On the wearer's left, a 38 mm strap drawn to 70 N bends 77° round the ribs and presses on them with 2 × 70 × sin 38.5° = 87 N. We need the firm backing of a pad under it. A soft ply and a non-slip face of the same outline go between your part and the shirt.

From the side buckle's friction bar the strap runs 12 mm straight, then about 59 mm round the bend on a 40 mm radius, then lies flat behind the chest panel. The pad may be fixed to it only along the first 30 mm behind that panel. When the vest is drawn in for a smaller wearer, the buckle's plug, 43.5 mm wide, comes forward over the pad and mustn't touch the ribs or catch.

The pad's three plies, 5, 5 and 3 mm, lie inside the bend. With half the webbing's 1.5 mm they leave the ribs a radius of 40 − 13.75 = 26.25 mm, and there the strap's 59 mm shrink to 39 mm. A bare strap round the same ribs would put 87 N on 38 × 39 mm, which is 59 kPa. A 56 mm wide pad brings that down to 40 kPa if its backing is firm enough to spread it, so I use 5 mm EVA. The same width keeps the 43.5 mm plug off the ribs, with 6 mm to spare on each side.

It is a tongue. One end takes in the 30 mm behind the chest panel where it can be stitched; the rest follows the bend and stays loose, so the strap can slide and the plug can ride over it. At the middle size it stops 8 mm short of the friction bar, just under the plug's end.

The blank is about 89 mm long, less than the way along the strap because the foam lies on the inside of the bend. Corners of 14 mm radius give the plug no point to catch. It is blanked flat on a steel-rule die and bends in use.

CAD program (FreeCAD, mm):

```python
"""Rib pad base left."""

import math
import FreeCAD as App
import Part
from FreeCAD import Vector

WEB = 1.5
CLOTH = 1
EVA, PAD = 4, 5  # stiffener; each of a pad's two plies, a firm base and a soft face
VEST_AT = (0, -158, 1068)
BACK = (80, (16, 150), 45, (-22, 330), 38, (-38, 90))
WING_ROOT, WING_SPLAY = (102, 471), 18  # in the flat: where the strap's line enters the shoulder, and its lean outward
SHOULDER_REAR, SHOULDER_TOP, SHOULDER_FRONT = (-50, 60), 58, (-85, 100)
PAD_CORNER = 14
PLAY = 1
TACK = 30
EYE_PULL = 2
BAR, SLOT = 4, 4  # of all buckles; their slots are 1 wider than the webbing
RISE = 5.3  # from the middle of a strap up to the middle of its buckle
BUCKLE_L = 63
GUSSET_AT = (75, 64)
GUSSET = (15, (-50, 12), 40)
GUSSET_RISE = 24
FLANK, FLANK_RADIUS, SIDE_BUCKLE_Y = 176, 50, -18
FRONT_RADIUS = 40
RIB_PAD = 56
RIB_LAP = 30

X, Y, Z = Vector(1, 0, 0), Vector(0, 1, 0), Vector(0, 0, 1)


def pos(x, y, z):
    return App.Placement(Vector(x, y, z), App.Rotation())


def turn(angle):
    return App.Placement(Vector(), App.Rotation(Z, angle))


class Bend:
    """One rolled bend in the flat: a point of the line where it starts, the way across it, angle (+ folds up) and radius."""

    def __init__(self, start, across, angle, radius):
        self.start, self.across, self.angle, self.radius = start, across, angle, radius
        self.width = math.radians(abs(angle)) * radius

    def depth(self, point):
        return (point - self.start).dot(self.across)

    def move(self, depth):
        """What the bend does to all that lies so deep into it."""
        heading = math.degrees(math.atan2(self.across.y, self.across.x))
        axis = App.Placement(self.start + Vector(0, 0, math.copysign(self.radius, self.angle)), App.Rotation(Z, heading))
        roll = App.Placement(Vector(), App.Rotation(Y, -self.angle * depth / self.width))
        return axis * roll * pos(-depth, 0, 0) * axis.inverse()

    def carry(self, point, height):
        """A point of the flat, rolled with the bend, at that height over the middle surface."""
        depth = min(max(self.depth(point), 0), self.width)
        return self.move(depth).multVec(point + Vector(0, 0, height))


class Lay:
    """The middle surface of a cut as it is worn: flat runs and rolled bends, drawn by a pen that sets out along +y."""

    def __init__(self, at):
        self.at, self.bends, self.pen, self.way = at, [], Vector(), Vector(0, 1, 0)

    def go(self, *steps):
        """A number runs straight on; (angle, radius) bends; (angle, radius, skew) bends about a slanted line."""
        for step in steps:
            if isinstance(step, tuple):
                skew = step[2] if len(step) > 2 else 0
                self.bends.append(Bend(self.pen, App.Rotation(Z, skew).multVec(self.way), *step[:2]))
                step = self.bends[-1].width / math.cos(math.radians(skew))
            self.pen = self.pen + self.way * step
        return self

    def jump(self, point, heading):
        self.pen, self.way = Vector(*point), App.Rotation(Z, heading).multVec(Y)
        return self

    def until(self, point, normal, short=0):
        """Straight on, until the plane through the point is met."""
        here = self.frame()
        ahead = here.Rotation.multVec(Y)
        return self.go((point - here.Base).dot(normal) / ahead.dot(normal) - short)

    def onto(self, there, radius):
        """Straight on, then one bend that lands on the xy plane of that frame."""
        here = self.frame().Rotation
        normal = there.Rotation.multVec(Z)
        lean_x, lean_y = normal.dot(here.multVec(X)), normal.dot(here.multVec(Y))
        angle = -math.copysign(math.degrees(here.multVec(Z).getAngle(normal)), lean_y)
        skew = math.atan(-lean_x / lean_y)
        self.until(there.Base, normal, radius * math.tan(math.radians(abs(angle)) / 2) / math.cos(skew))
        return self.go((angle, radius, math.degrees(skew)))

    def fold(self, point):
        """Where the bends take a point of the flat, in the piece's own coordinates."""
        moved = App.Placement()
        for bend in self.bends:
            depth = bend.depth(point)
            if depth <= 0:
                break
            moved = moved * bend.move(min(depth, bend.width))
        return moved * pos(point.x, point.y, point.z)

    def frame(self, point=None, way=None):
        """On the wearer, at the pen or at a point of the flat: y along the way, z out of the cloth."""
        way = way if way is not None else self.way
        point = point if point is not None else self.pen
        return self.at * self.fold(point) * turn(math.degrees(math.atan2(-way.x, way.y)))

    def carry(self, point, height):
        """The same spot in the flat of a layer that lies so much further out."""
        spot = Vector(point)
        for b in self.bends:
            share = min(max(b.depth(point) / b.width, 0), 1)
            spot = spot + b.across * (-math.radians(b.angle) * height * share)
        return spot

    def layer(self, height):
        other = Lay(self.at * pos(0, 0, height))
        other.pen, other.way = self.carry(self.pen, height), self.way
        other.bends = [
            Bend(self.carry(b.start, height), b.across, b.angle, b.radius - math.copysign(1, b.angle) * height)
            for b in self.bends
        ]
        return other


def between(a, b, width, corner):
    """The outline of a strip of the flat from a to b: two points for a line, three for an arc."""
    along = b - a
    place = App.Placement((a + b) * 0.5, App.Rotation(Z, math.degrees(math.atan2(along.y, along.x))))
    l, w, c = along.Length / 2, width / 2, corner
    k = c * (1 - math.sqrt(0.5))
    outline = [
        [(-l + c, -w), (l - c, -w)],
        [(l - c, -w), (l - k, -w + k), (l, -w + c)],
        [(l, -w + c), (l, w - c)],
        [(l, w - c), (l - k, w - k), (l - c, w)],
        [(l - c, w), (-l + c, w)],
        [(-l + c, w), (-l + k, w - k), (-l, w - c)],
        [(-l, w - c), (-l, -w + c)],
        [(-l, -w + c), (-l + k, -w + k), (-l + c, -w)],
    ]
    return [[place.multVec(Vector(x, y, 0)) for x, y in points] for points in outline]


def divide(points, bend):
    """The edges of one line or arc of the outline; lines are parted where the bend starts and ends."""
    if len(points) == 3:
        return [Part.Arc(*points).toShape()]
    p, q = points
    dp, dq = bend.depth(p), bend.depth(q)
    cuts = sorted((d - dp) / (dq - dp) for d in (0, bend.width) if (d - dp) * (d - dq) < 0)
    stops = [p] + [p + (q - p) * t for t in cuts] + [q]
    return [Part.LineSegment(m, n).toShape() for m, n in zip(stops, stops[1:])]


def wall(edge, bend, height):
    """The wall that stands on an edge of the flat, so far to both sides of the middle surface."""
    depth = bend.depth(edge.CenterOfMass)
    if 0 < depth < bend.width:
        points = edge.discretize(25)
        rims = []
        for h in (-height, height):
            curve = Part.BSplineCurve()
            curve.interpolate([bend.carry(p, h) for p in points])
            rims.append(curve.toShape())
        return Part.makeRuledSurface(*rims)
    face = edge.translated(Vector(0, 0, -height)).extrude(Vector(0, 0, 2 * height))
    return face.transformed(bend.move(bend.width).toMatrix()) if depth > 0 else face


def bent_sheet(bend, thickness, reach):
    """An ample sheet, rolled over the bend."""
    def at(depth, height):
        return bend.carry(bend.start + bend.across * depth, height)

    h, w = thickness / 2, bend.width
    profile = Part.Wire([
        Part.LineSegment(at(-reach, -h), at(0, -h)).toShape(),
        Part.Arc(at(0, -h), at(w / 2, -h), at(w, -h)).toShape(),
        Part.LineSegment(at(w, -h), at(w + reach, -h)).toShape(),
        Part.LineSegment(at(w + reach, -h), at(w + reach, h)).toShape(),
        Part.LineSegment(at(w + reach, h), at(w, h)).toShape(),
        Part.Arc(at(w, h), at(w / 2, h), at(0, h)).toShape(),
        Part.LineSegment(at(0, h), at(-reach, h)).toShape(),
        Part.LineSegment(at(-reach, h), at(-reach, -h)).toShape(),
    ])
    side = Z.cross(bend.across) * reach
    return Part.Face(profile).translated(side * -1).extrude(side * 2)


def draped(outline, bend, thickness, reach):
    """The solid of a flat pattern, rolled over its bend."""
    walls = [wall(edge, bend, thickness / 2 + 1) for points in outline for edge in divide(points, bend)]
    pieces, _ = bent_sheet(bend, thickness, reach).generalFuse([Part.Shell(walls)])
    return min(pieces.Solids, key=lambda s: s.Volume)  # the rest is the offcut


ACROSS = turn(-90)
VEST = Lay(App.Placement(Vector(*VEST_AT), App.Rotation(X, 90)))
VEST.go(*BACK).jump(WING_ROOT, -WING_SPLAY).go(SHOULDER_REAR, SHOULDER_TOP, SHOULDER_FRONT)
TOP_FROM = VEST.bends[-2].width  # stations along a wing
TOP_TO = TOP_FROM + SHOULDER_TOP
CHEST = TOP_TO + VEST.bends[-1].width
ON = WEB / 2
INNER = -CLOTH - EVA - CLOTH / 2
INSIDE = INNER - CLOTH / 2


def wing(out, along):
    return Vector(*WING_ROOT) + App.Rotation(Z, -WING_SPLAY).multVec(Vector(out, along, 0))


def on_wing(out, along, height=0):
    return VEST.frame(wing(out, along)) * pos(0, 0, height)


def on_back(point, height=0):
    return VEST.frame(Vector(*point), Y) * pos(0, 0, height)


BUCKLE_BARS = BUCKLE_L - BAR  # from the socket's bar to the plug's end bar
BUCKLE_GRIP = BUCKLE_BARS - BAR - SLOT  # and to its friction bar
GUSSET_LAY = Lay(on_back(GUSSET_AT, INSIDE - CLOTH / 2) * ACROSS).go(*GUSSET)
GUSSET_TIP = Vector(-GUSSET_LAY.pen.y * math.tan(math.radians(GUSSET_RISE)), GUSSET_LAY.pen.y, 0)
SIDE_LAY = Lay(GUSSET_LAY.frame(GUSSET_TIP) * turn(GUSSET_RISE) * pos(0, -TACK, (CLOTH + WEB) / 2))
FLANK_PLANE = App.Placement(Vector(FLANK, 0, 0), App.Rotation(Vector(1, 1, 1), 120))  # x along y, normal +x
SIDE_LAY.onto(FLANK_PLANE, FLANK_RADIUS).until(Vector(0, SIDE_BUCKLE_Y, 0), Y)
SIDE_BUCKLE = SIDE_LAY.frame() * pos(0, EYE_PULL, RISE)


def girth_lay(lap, under=0):
    """From the side buckle's plug round the ribs, and along the chest panel's inner face; under: how far it starts inside the strap."""
    return Lay(SIDE_BUCKLE * pos(0, BUCKLE_GRIP, -RISE - under)).onto(on_wing(0, CHEST + 1, INSIDE - ON), FRONT_RADIUS).go(lap)


def rib_ply(depth, thickness):
    """A tongue, box-stitched to the girth strap only behind the chest panel. Round the bend the strap is free and presses it on the ribs; drawn in for a smaller size, the plug rides over it."""
    lay = girth_lay(RIB_LAP, PLAY).layer(-ON - depth - thickness / 2)
    start = Vector(0, BAR + SLOT, 0)
    outline = between(start, lay.pen, RIB_PAD, PAD_CORNER)
    return draped(outline, lay.bends[0], thickness, (lay.pen - start).Length + RIB_PAD)


def make_rib_pad_base_right():
    return rib_ply(0, PAD)


right = make_rib_pad_base_right()

result = right.mirror(Vector(0, 0, 0), Vector(1, 0, 0))
Part.show(result)
```
